The console of a slope mower has a thin cowl in front of its display. The cowl's open rear edge, 2 mm aluminium sheet, is sharp and weak, and operators grab it. A rim is wanted that frames and stiffens this edge.

Measured in the plane of the edge, from the middle of its foot: x across, s upward.

- The cowl's edge runs straight through (±220, 0), (±212, 32) and (±139, 101) mm, and is joined to the rim along its length.
- The instrument panel passes through the opening at s = 26 mm, 346 mm wide.
- The display's housing, 190 mm wide, reaches up to s = 69 mm in the opening.
- Load: one hand pulling on the top with 250 N in the plane of the edge; the cowl takes what acts square to it.
- Outdoors, in plain view, touched by bare hands.
- 40 a year.

A flat arch cut from plate follows the cowl's edge, where a bent tube would have to be fitted to each corner. It is laser-cut from 5 mm aluminium 5052-H32, so that it can be welded to the cowl, and powder coated.

Its outer edge stands 1 mm outside the cowl's, which leaves a step for the weld; at the top, where the cowl runs straight and the rim is arched, the step grows to 6 mm in the middle. The band is 19 mm wide at its feet and 22 mm at the crown. Over the 280 mm top, 250 N gives at most 17.5 Nm; 5 × 22 mm, with its edges rounded, carries that at 44 MPa, low enough for metal softened by welding.

The opening is 404 mm wide at the foot and 80 to 85 mm high, and clears panel and display. The corners are rounded to 12 mm for hands, and the top is arched by 5 mm. This rounds only the outline: the laser leaves the plate's edges square, and still sharp to a bare hand. So the edges of the face toward the operator, of the opening and of the feet are rounded to 1 mm with a router; it also helps the powder to cover them. The outer edge on the cowl's side stays square for the weld. Where the weld leaves it bare along the arched top, it is filed to the same 1 mm after welding and before coating, and so is the outer corner of each foot, where the weld ends.

The model, in build123d:

```python
"""Guard bar, as it stands on the console: x across, y forward, z up, from the crease of the instrument panel.

The middle of its foot, on the face toward the operator, lies at GUARD_AT; s rises forward from there, at GUARD_SLOPE degrees to y. The cowl joins the other face.
"""

from math import cos, radians, sin
from build123d import *

X, Y, Z = Vector(1, 0, 0), Vector(0, 1, 0), Vector(0, 0, 1)
SIDES = (-1, 1)
GUARD_AT, GUARD_SLOPE, GUARD_BAR_T, GUARD_CORNER = (0, 24, 9), 63, 5, 12
GUARD_OUT, GUARD_IN, GUARD_CROWN = ((221, 0), (213, 33), (140, 102)), ((202, 0), (195, 27), (134, 80)), 5
GUARD_ROUND = 1  # on the edges that hands can reach


def at(point, z=Z, x=None):
    """A place: its origin, and the way that its z (and x) point."""
    z = Vector(z).normalized()
    x = Vector(x) if x is not None else (X if abs(z.X) < 0.9 else Y)
    return Location(Plane(origin=point, x_dir=x - z * x.dot(z), z_dir=z))


def polar(r, angle):
    return r * cos(radians(angle)), r * sin(radians(angle))


GUARD = Plane(at(GUARD_AT, (0, *polar(1, 90 + GUARD_SLOPE)), X))


def arch(outer, inner, low, high, crown=0, corner=0):
    with BuildSketch(GUARD.offset(low)) as sketch:
        with BuildLine():
            for corners in (outer, inner):
                x, s = corners[-1]
                for side in SIDES:
                    Polyline(*((side * cx, cs) for cx, cs in corners))
                ThreePointArc((-x, s), (0, s + crown), (x, s)) if crown else Line((-x, s), (x, s))
            for side in SIDES:
                Line((side * outer[0][0], 0), (side * inner[0][0], 0))
        make_face()
        if corner:
            fillet(sketch.vertices().filter_by(lambda vertex: vertex.Y > 1), corner)
    extrude(sketch.sketch, high - low, dir=GUARD.z_dir)


with BuildPart() as part:
    arch(GUARD_OUT, GUARD_IN, -GUARD_BAR_T, 0, GUARD_CROWN, GUARD_CORNER)
    faces = part.faces().sort_by(Axis(GUARD.origin, GUARD.z_dir))  # from the cowl's side to the operator's
    feet = part.faces().sort_by(Axis(GUARD.origin, GUARD.y_dir))[:2]
    opening = faces[0].edges().sort_by_distance(GUARD.origin)[0]  # its crown; the rounding runs on from there to both feet
    ends = [edge for foot in feet for edge in sorted(foot.edges(), key=lambda edge: abs(edge.center().X))[:3]]  # without the outer corner, where the weld ends
    fillet([*faces[-1].edges(), opening, *ends], GUARD_ROUND)  # the outer edge on the cowl's side stays square for the weld, and is filed after it where bare

result = part.part
```
